Inside the collet closer of an indexing fixture, 12 balls of 7.94 mm are pressed toward the axis, and this ring turns that motion into a rearward pull on the collet: 1.5 mm of ball travel has to give 0.87 mm of draw, at up to 5 kN. It slides in a 46 mm chamber, round a 34.9 mm draw tube. When clamped, the balls' centres lie on a 22.03 mm radius, 100.5 mm behind the body's front face, and the ring's back pushes at 107 mm on the outer edge of a 45.2 mm disc spring; the place is oiled, and 1,000 rings are needed a year.

The ratio fixes the slope: 0.87 / 1.5 is the tangent of 30 degrees, so the front is a cone that leans 30 degrees from square.

A ball on a plain cone touches at little more than a point, and each one brings 5,000 / 12 = 417 N of thrust. So every ball has its own track, 0.6 mm deep and cut to a 10 mm diameter, which wraps the 7.94 mm ball more closely and spreads the load. The ring is turned from 100Cr6, the tracks are milled, and it is hardened to HRC 60 so that the balls do not dent it.

The outside is 45.6 mm and the bore 35.2 mm, which leaves 0.2 mm a side in the chamber and 0.15 mm on the tube. The ring is 4.9 mm thick near the bore and 2.2 mm at the rim, or 1.5 mm there under a track. The back is ground flat, so the disc spring is loaded evenly all round.

The model, in CadQuery:

```python
"""Thrust ring."""

from math import cos, radians, sin, tan
import cadquery as cq

BALLS = 12
BALL_D = 7.94
BALL_AT = 100.5
CONE_ANGLE = 30
CAGE_D = 52
BALL_R = (CAGE_D - BALL_D) / 2
THRUST_D, THRUST_BORE, THRUST_REAR, TRACK_D, TRACK_DEEP = 45.6, 35.2, 107, 10, 0.6  # each ball runs in a track of the thrust ring


def section(*corners):
    """The half section of a turned piece, from (diameter, station) corners."""
    return cq.Workplane("XZ").polyline([(d / 2, station) for d, station in corners]).close()


def cone_station(d):
    """The thrust ring's cone. The floors of its tracks lie TRACK_DEEP under it."""
    return BALL_AT + (BALL_D / 2 - TRACK_DEEP) / cos(radians(CONE_ANGLE)) + (d / 2 - BALL_R) * tan(radians(CONE_ANGLE))


def track():
    """The centre line of one track: its z runs outward along the cone, from beside the clamped ball."""
    a = radians(CONE_ANGLE)
    aside = (TRACK_D - BALL_D) / 2
    return cq.Plane(
        origin=(BALL_R + aside * sin(a), 0, BALL_AT - aside * cos(a)),
        xDir=(sin(a), 0, -cos(a)),
        normal=(cos(a), 0, sin(a)),
    )


land = THRUST_BORE + 1
ring = section(
    (THRUST_BORE, cone_station(land)),
    (land, cone_station(land)),
    (THRUST_D, cone_station(THRUST_D)),
    (THRUST_D, THRUST_REAR),
    (THRUST_BORE, THRUST_REAR),
).revolve(360, (0, 0, 0), (0, 1, 0))

cutter = cq.Workplane(track()).circle(TRACK_D / 2).extrude(TRACK_D / 2, both=True)
for i in range(BALLS):
    ring = ring.cut(cutter.rotate((0, 0, 0), (0, 0, 1), i * 360 / BALLS))

result = ring
```
